Four wheel units of a rescue robot each need an outer side plate, four a year, that carries the outer bearings of three axles at (0, 0), (64, 0) and (126.4, 14.4) mm, of 13, 13 and 19 mm outside diameter, and the 5 mm ends of two fixed pins at (32, 0) and (95.2, 7.2). It is screwed to six M3 spacers at (16, ±14.8), (107.5, 25.2), (83.4, −12.8), (45.7, 26) and (−16.4, 16.2), and covers a grit case that reaches 19.5 mm from the axles and 20.5 mm from (127.9, 7.6). Tyres of 60 mm diameter run 6 mm outside the spacers' ends, a bearing may carry 365 N in a sideways skid, and the plate takes knocks from rubble.

The plate has to be flat, tough and thin. Aluminium sheet of 3 mm leaves 3 mm to the tyres, and 365 N on a 13 mm seat, 2.4 mm long between its chamfers, presses with only 365 / (13 × 2.4) = 12 MPa.

A laser cuts the outline and the 3.4 mm screw holes, but its edge isn't true enough for a bearing. The seats are therefore reamed, to 12.99 and 18.99 mm for a light press, and the pin holes to 5 mm.

The edge runs 21 mm from the axles and 22 mm round the case's nose, so it stands 1.5 mm proud of the case and takes the blows, yet stays 9 mm above flat ground. Two humps of 7 mm radius carry the spacers that lie outside this band. The seats are chamfered on both faces, so one plate, turned over, serves all four corners.

CAD program (OpenSCAD, mm):

```openscad
// Outer plate. The origin is the pivot on which the wheel unit swings, 18 mm from the first axle toward the second; z = 0 is the plate's middle plane.

$fn = 96;

eps = 0.01;

PLATE = 3;
M3_CLEAR = 3.4;
EDGE = 0.3;  // lead-in of seats and spigots
SWING_UP = 21;  // of the outer end
SWING_DOWN = 39;
WHEEL_PITCH = 64;
CLIMB = 13;  // the outer wheel is raised by this angle
MIDDLE = [46, 0];
ALONG = polar(1, CLIMB);
ACROSS = polar(1, CLIMB + 90);
INNER = MIDDLE - [WHEEL_PITCH, 0];
OUTER = MIDDLE + ALONG * WHEEL_PITCH;
IDLERS = [(INNER + MIDDLE) / 2, (MIDDLE + OUTER) / 2];
BAND_R = 21;
NOSE_R = 22;
HUMP_R = 7;
HOLLOW_R = 10;
CASE_WALL = 1.6;
CASE_SUNK = 1.5;
SPACER_D = 6;
SPACER_OFF = BAND_R - CASE_SUNK - CASE_WALL - SPACER_D / 2 - 0.15;
SPACERS = [
    INNER + [WHEEL_PITCH / 4, -SPACER_OFF],
    INNER + [WHEEL_PITCH / 4, SPACER_OFF],
    OUTER - ALONG * WHEEL_PITCH / 4 + ACROSS * SPACER_OFF,
    MIDDLE + ALONG * WHEEL_PITCH / 4 - ACROSS * 16.8
];
SPIGOT_D = 5;
SEAT_GRIP = 0.01;
AXLE_SEAT_D = 13 - SEAT_GRIP;  // F686
STUB_SEAT_D = 19 - SEAT_GRIP;  // F6800
MOTOR_OFF = 7;
MOTOR_AT = OUTER - ACROSS * MOTOR_OFF;
BLOCK_W = 24;
STOP_RADIUS = 38;
BUFFER_D = 9;
STOP_ANGLE = acos((BLOCK_W + BUFFER_D) / 2 / STOP_RADIUS);  // where a rubber buffer, in line with a spacer on a hump, meets the block that holds the pivot and stops the swing
STOPS = [for (a = [STOP_ANGLE - SWING_UP, 180 - STOP_ANGLE + SWING_DOWN]) polar(STOP_RADIUS, a)];

function polar(radius, degrees) = radius * [cos(degrees), sin(degrees)];

function full_turn(a) = a - 360 * floor(a / 360);

// Direction from the centres to the points where the belt leaves circle p and meets circle q.
function belt_normal(p, q) =
    let (d = q[0] - p[0])
    atan2(d.y, d.x) - acos((p[1] - q[1]) / norm(d));

// What a belt encloses that runs anticlockwise round [centre, radius]; a negative radius is a hollow corner.
module belt_outline(circles) {
    n = len(circles);
    normals = [for (i = [0:n - 1]) belt_normal(circles[i], circles[(i + 1) % n])];
    polygon([
        for (i = [0:n - 1])
            let (
                c = circles[i][0],
                r = circles[i][1],
                a = normals[(i + n - 1) % n],
                b = normals[i],
                turn = r > 0 ? full_turn(b - a) : -full_turn(a - b),
                steps = max(2, ceil(abs(turn) / 360 * $fn))
            )
            for (k = [0:steps]) c + polar(r, a + turn * k / steps)
    ]);
}

// A through hole with a chamfer at both faces of the plate.
module seat(diameter) {
    cylinder(d = diameter, h = PLATE + 2 * eps, center = true);
    for (side = [0, 1])
        mirror([0, 0, side])
            translate([0, 0, PLATE / 2 - EDGE])
                cylinder(r1 = diameter / 2, r2 = diameter / 2 + EDGE + eps, h = EDGE + eps);
}

PLATE_SEATS = [
    [INNER, AXLE_SEAT_D],
    [MIDDLE, AXLE_SEAT_D],
    for (spot = IDLERS) [spot, SPIGOT_D]
];
OUTER_SEATS = concat(PLATE_SEATS, [[OUTER, STUB_SEAT_D]]);

hollow = MIDDLE + ALONG * 22 + ACROSS * (BAND_R + HOLLOW_R);

difference() {
    linear_extrude(height = PLATE, center = true)
        belt_outline([
            [INNER, BAND_R],
            [MIDDLE, BAND_R],
            [MOTOR_AT, NOSE_R],
            [OUTER, BAND_R],
            [hollow, -HOLLOW_R],
            [STOPS[0], HUMP_R],
            [STOPS[1], HUMP_R]
        ]);
    for (s = OUTER_SEATS)
        translate(s[0])
            seat(s[1]);
    for (spot = concat(SPACERS, STOPS))
        translate(spot)
            cylinder(d = M3_CLEAR, h = PLATE + 2 * eps, center = true);
}
```
